The middle finger of a powered glove is moved by a rigid tip piece on its back, and needs a soft cap that joins the two. Datum: rear face of the tip piece for x, and a level 0.5 mm above its underside for z. The finger is about 17 wide and 17.6 high at x = -7, with its centre at z = -10. Its last joint bends down, so that at x = 45 the centre is at z = -21 and the finger 14.3 by 15.8. The tip piece, 29 by 13 mm, has slotted side skirts from x = 9.5 to 27, down to z = -3.4, with flanges 16.8 across. An 18 mm wide strip comes in from behind and stops at x = 8. The pad grips with 10 to 15 N. Toward a fist the finger slides in the cap by some millimetres and must not slip out. 150 a year, to each wearer's scan.

A finger that slides while it grips needs a long, close and elastic cap. I make it of silicone, about 60 mm deep inside, so that a few millimetres of sliding leave it well seated. The front is closed, which gives the pad a grippy face of its own.

The wall is 2.1 mm beside and under the finger, and nearly 5 mm on the back just ahead of the tip piece. Behind x = 8 the notch for the strip reaches down to z = -9 and leaves flanks of only 1.5 mm, which thin out to nothing at their upper edge; they are the cap's weakest spot. The cap follows the finger's oval, narrower than high, and turns down with the last joint, which has no drive and only gives with the silicone.

It is cured on the tip piece. Silicone fills the slots in the skirts and wraps their flanges, so that the pull of opening is carried by shape. The inside is up to 1.2 mm flatter under the tip piece, which leaves more silicone round the skirts. A notch 18.2 mm wide in the back, up to x = 8, takes the strip's end; below it the cap runs on to x = -7.

CAD program (FreeCAD, mm):

```python
"""Middle cot."""

import math

import FreeCAD as App
import Part
from FreeCAD import Vector

FINGER_HALF = 6.5
SOLE = -0.5
GLOVE_RIM = 2.5
TIP_L, TIP_HALF, TIP_LEDGE, TIP_NOTCH = 29, 5.3, 3.6, 8
SKIRT_XS, SKIRT_T, SKIRT_FOOT, SKIRT_OUT = (9.5, 27), 1.3, -3.4, 1.9
SKIRT_SLOTS, SKIRT_SLOT_L, SKIRT_PITCH = 3, 3.4, 4.8
COT_WALL, COT_PAST, COT_NARROW, COT_FLAT = 2.1, 3, 0.9, 1.2  # a finger is narrower than it is high, and flat under the tip piece
COT_ROWS = [(-7, 0, -10, 11.5, 1.5), (24, 0, -10.5, 11.3, 1.9), (34, 0, -14.5, 10.8, 1.2), (45, 0, -21, 10, 0)]  # x, y, z, radius, rise


def steps(start, end, count):
    return [start + (end - start) * k / (count - 1) for k in range(count)]


def ease(rows, x):
    """A table's values at x, on smooth curves through its rows that never overshoot them."""
    def rates(k):
        k = min(max(k, 0), len(rows) - 2)
        return [(b - a) / (rows[k + 1][0] - rows[k][0]) for a, b in zip(rows[k][1:], rows[k + 1][1:])]

    def slopes(k):
        return [2 * p * q / (p + q) if p * q > 0 else 0 for p, q in zip(rates(k - 1), rates(k))]

    k = min(max(sum(row[0] <= x for row in rows) - 1, 0), len(rows) - 2)
    h = rows[k + 1][0] - rows[k][0]
    t = (x - rows[k][0]) / h
    return [(1 + 2 * t) * (1 - t) ** 2 * a + t * (1 - t) ** 2 * h * p + t * t * (3 - 2 * t) * b + t * t * (t - 1) * h * q
            for a, b, p, q in zip(rows[k][1:], rows[k + 1][1:], slopes(k), slopes(k + 1))]


def ahead(place, d):
    """The place moved by d along its own x axis."""
    return place * App.Placement(Vector(d, 0, 0), App.Rotation())


def skirts():
    (start, end), inner, knee = SKIRT_XS, FINGER_HALF - SKIRT_T, SKIRT_FOOT + SKIRT_T
    outer = FINGER_HALF + SKIRT_OUT
    section = [(inner, SOLE), (inner, knee), (FINGER_HALF, SKIRT_FOOT), (outer, SKIRT_FOOT), (outer, knee),
               (FINGER_HALF, knee), (FINGER_HALF, SOLE), (inner, SOLE)]
    skirt = Part.Face(Part.makePolygon([Vector(start, y, z) for y, z in section])).extrude(Vector(end - start, 0, 0))
    corners = [e for e in skirt.Edges if e.BoundBox.YMin > outer - 0.01 and e.BoundBox.XLength < 0.01]
    skirt = skirt.makeFillet(SKIRT_T, corners)
    # the slots, and the web's end behind the flange's
    for k in range(SKIRT_SLOTS + 1):
        corner = Vector(start + SKIRT_T + k * SKIRT_PITCH, -FINGER_HALF, knee)
        skirt = skirt.cut(Part.makeBox(SKIRT_SLOT_L, 2 * FINGER_HALF, SOLE - knee, corner))
    return [skirt, skirt.mirror(Vector(0, 0, 0), Vector(0, 1, 0))]


def plate(end, half):
    """A plate on the sole, with a rounded front."""
    block = Part.makeBox(end, 2 * half, TIP_LEDGE - SOLE, Vector(0, -half, SOLE))
    corners = [e for e in block.Edges if e.BoundBox.XMin > end - 0.01 and e.BoundBox.YLength < 0.01]
    return block.makeFillet(4, corners)


def tip_body():
    """The tip piece's outside, up to its ledge, which is higher than the cot."""
    ledge = plate(TIP_L - 1, FINGER_HALF)
    nose = plate(TIP_L, TIP_HALF)
    return ledge.multiFuse([nose] + skirts()).removeSplitter()


def oval(width, place, radius, rise):
    """A finger's section; its back is higher and squarer by the rise."""
    points = []
    for turn in range(0, 360, 15):
        c, s = math.cos(math.radians(turn)), math.sin(math.radians(turn))
        power = 2 + 1.3 * max(rise, 0) * (s > 0)
        out = (abs(c) ** power + abs(s) ** power) ** (-1 / power)
        points.append(place.multVec(Vector(0, radius * width * out * c, (radius + rise * (s > 0)) * out * s)))
    curve = Part.BSplineCurve()
    curve.interpolate(Points=points, PeriodicFlag=True, Parameters=[float(k) for k in range(len(points) + 1)])
    return Part.Wire([curve.toShape()])


def thimble(inside=False, past=0):
    """A cot's outside, or the finger in it, which runs past its open end."""
    rows = COT_ROWS
    start, end = rows[0][0], rows[-1][0]
    wall = COT_WALL if inside else 0

    def station(x):
        y, z, radius, rise = ease(rows, x)
        y0, z0 = ease(rows, x - 0.5)[:2]
        y1, z1 = ease(rows, x + 0.5)[:2]
        turn = (App.Rotation(Vector(0, 0, 1), math.degrees(math.atan(y1 - y0)))
                * App.Rotation(Vector(0, 1, 0), math.degrees(math.atan(z0 - z1))))
        return App.Placement(Vector(x, y, z), turn), radius - wall, -COT_FLAT * min(rise, 1) if inside else rise

    stations = [station(x) for x in steps(start, end, round((end - start) / 3.5))]
    (first, *first_sizes), (last, radius, _) = stations[0], stations[-1]
    stations = [(ahead(first, -d), *first_sizes) for d in range(past, 0, -3)] + stations
    stations += [(ahead(last, radius * math.sin(math.radians(a))), radius * math.cos(math.radians(a)), 0) for a in (18, 36, 53, 69, 83)]
    width = 1 - COT_NARROW / (rows[0][3] - wall)
    return Part.makeLoft([oval(width, *s) for s in stations], True, False, False, 8)


def cot_outside():
    # the strip comes in through a notch in the back
    half = FINGER_HALF + GLOVE_RIM + 0.1
    notch = Part.makeBox(30, 2 * half, 20, Vector(TIP_NOTCH - 30, -half, -9))
    return thimble().cut(notch)


def make_middle_cot():
    sleeve = cot_outside().cut(thimble(inside=True, past=COT_PAST))
    return sleeve.cut(tip_body())


result = make_middle_cot()
Part.show(result)
```
